- The dark window in a toy robot's helmet. The lit face behind it must show through, and the rest should stay hidden.
- Datum: upright axis and table, mm. The helmet is turned about the axis, radius 45.8 at 122.5 up, 49.2 at 134, 50.7 at 148, 49.6 at 160, 45.6 at 170, 38.4 at 180.
- Helmet opening, seen from the front, right half as (out, up): (0, 127.3), (20, 128), (33, 130.2), (39.3, 136.5), (42.1, 151), (39.3, 162.3), (31, 169.7), (17, 173.2), (0, 174.3). It has this size 40 in front of the axis, and widens by 1 degree toward the back.
- A trim rim lines the opening. Its seat lies 1.25 inside that outline and 0.6 below the helmet's surface; its lip covers all beyond 2.1 inside the outline.
- A surround behind will be shaped to press on the part's back.
- Thumbs push on it, and the toy falls off tables. 100,000 a year.

Smoked polycarbonate suits a window that gets thumbed and dropped: it is clear enough for the light, dark when the face is off, and tough where acrylic would crack. It is injection moulded in a polished mould.

The pane follows the helmet's curve at an even 1.6 mm, so the outline of the head carries on across the face and no thick spot distorts the light. Its edge lies 1.4 mm inside the opening's outline, which leaves 0.15 mm of play in the rim.

The rim's lip hides the outer 0.7 mm all round. That is enough to sink a flat of 0.4 mm at one side for the gate, so the mark never shows. The back edge is rounded by 0.3 mm.

There are no holes, clips or glue. The pane is simply trapped between rim and surround, and can be changed if it gets scratched.

The part in CadQuery (millimetres):

```python
"""Visor."""

import math
import cadquery as cq

PLAY = 0.15
LEAD_IN = 0.3
GATE_FLAT = 0.4
HELMET = [(40.8, 111), (45.8, 122.5), (49.2, 134), (50.7, 148), (49.6, 160), (45.6, 170), (38.4, 180), (31.2, 186), (24.7, 190), (16.9, 193.7), (10, 196.5), (3, 198.4)]
CHIN_Z = 113.3
CROWN_INSIDE_Z = 196
WINDOW = [(0, 127.3), (20, 128), (33, 130.2), (39.3, 136.5), (42.1, 151), (39.3, 162.3), (31, 169.7), (17, 173.2), (0, 174.3)]
WINDOW_Y = -40
RIM_T = 1.1
RIM_PROUD = 0.5
VISOR_T = 1.6
Y, Z = cq.Vector(0, 1, 0), cq.Vector(0, 0, 1)


def tan(degrees):
    return math.tan(math.radians(degrees))


def between(rows, at):
    """The second column of rows where the first has this value."""
    k = min(max(sum(r[0] <= at for r in rows), 1), len(rows) - 1)
    (a, u), (b, v) = rows[k - 1], rows[k]
    return u + (v - u) * (at - a) / (b - a)


def inset(rows, depth, z0, z1, count=16):
    """Points of a profile, moved inward by depth, from height z0 to z1."""
    curve = cq.Edge.makeSpline([cq.Vector(r, z, 0) for r, z in rows])
    fine = [curve.positionAt(k / 200) + Z.cross(curve.tangentAt(k / 200)) * depth for k in range(201)]
    t0, t1 = (between([(p.y, k) for k, p in enumerate(fine)], z) for z in (z0, z1))
    steps = [t0 + (t1 - t0) * k / (count - 1) for k in range(count)]
    return [(between([(k, p.x) for k, p in enumerate(fine)], t), between([(k, p.y) for k, p in enumerate(fine)], t)) for t in steps]


def loop(points, even=True):
    """A smooth closed curve through the points."""
    way = (points[1] - points[-1]) * (2 / 3) - (points[2] - points[-2]) * (1 / 12)
    if even:
        return cq.Edge.makeSpline([*points, points[0]], [way, way], parameters=list(range(len(points) + 1)), scale=False)
    return cq.Edge.makeSpline([*points, points[0]], [way.normalized()] * 2, scale=False)


def prism(half, grow, y0, y1, draft, at_y):
    """A symmetric outline drawn along Y. It is larger by grow at at_y, and widens toward +Y by its draft."""
    curve = loop([cq.Vector(x, 0, z) for x, z in half + [(-x, z) for x, z in half[-2:0:-1]]], even=False)
    spots = [(curve.positionAt(k / 36), Y.cross(curve.tangentAt(k / 36))) for k in range(36)]
    ends = [[p + out * (grow + (y - at_y) * tan(draft)) + Y * y for p, out in spots] for y in (y0, y1)]
    return cq.Solid.makeLoft([cq.Wire.assembleEdges([loop(end)]) for end in ends], True)


def window(grow, y1=-5):
    return cq.Workplane(obj=prism(WINDOW, grow, -60, y1, 1, WINDOW_Y))


def helmet_form(depth):
    """The helmet's turned form, smaller all round by depth."""
    top = CROWN_INSIDE_Z + 1 - max(depth - 1.2, 0)
    return (
        cq.Workplane("YZ")
        .spline(inset(HELMET, depth, CHIN_Z + 1, top))
        .lineTo(0, top)
        .lineTo(0, CHIN_Z + 1)
        .close()
        .revolve(360, (0, 0, 0), (0, 1, 0))
    )


def gate_flat(piece):
    """Takes a hidden flat for the gate off a piece's far end."""
    x = piece.val().BoundingBox().xmax - GATE_FLAT
    return piece.cut(cq.Workplane("YZ", origin=(x, 0, 0)).rect(400, 400).extrude(10))


visor = (
    window(-2 * PLAY - RIM_T)
    .intersect(helmet_form(RIM_T - RIM_PROUD + 0.03))
    .cut(helmet_form(RIM_T - RIM_PROUD + 0.03 + VISOR_T))
)
visor = visor.faces("%REVOLUTION").faces(">Y").edges().fillet(LEAD_IN)

result = gate_flat(visor)
```
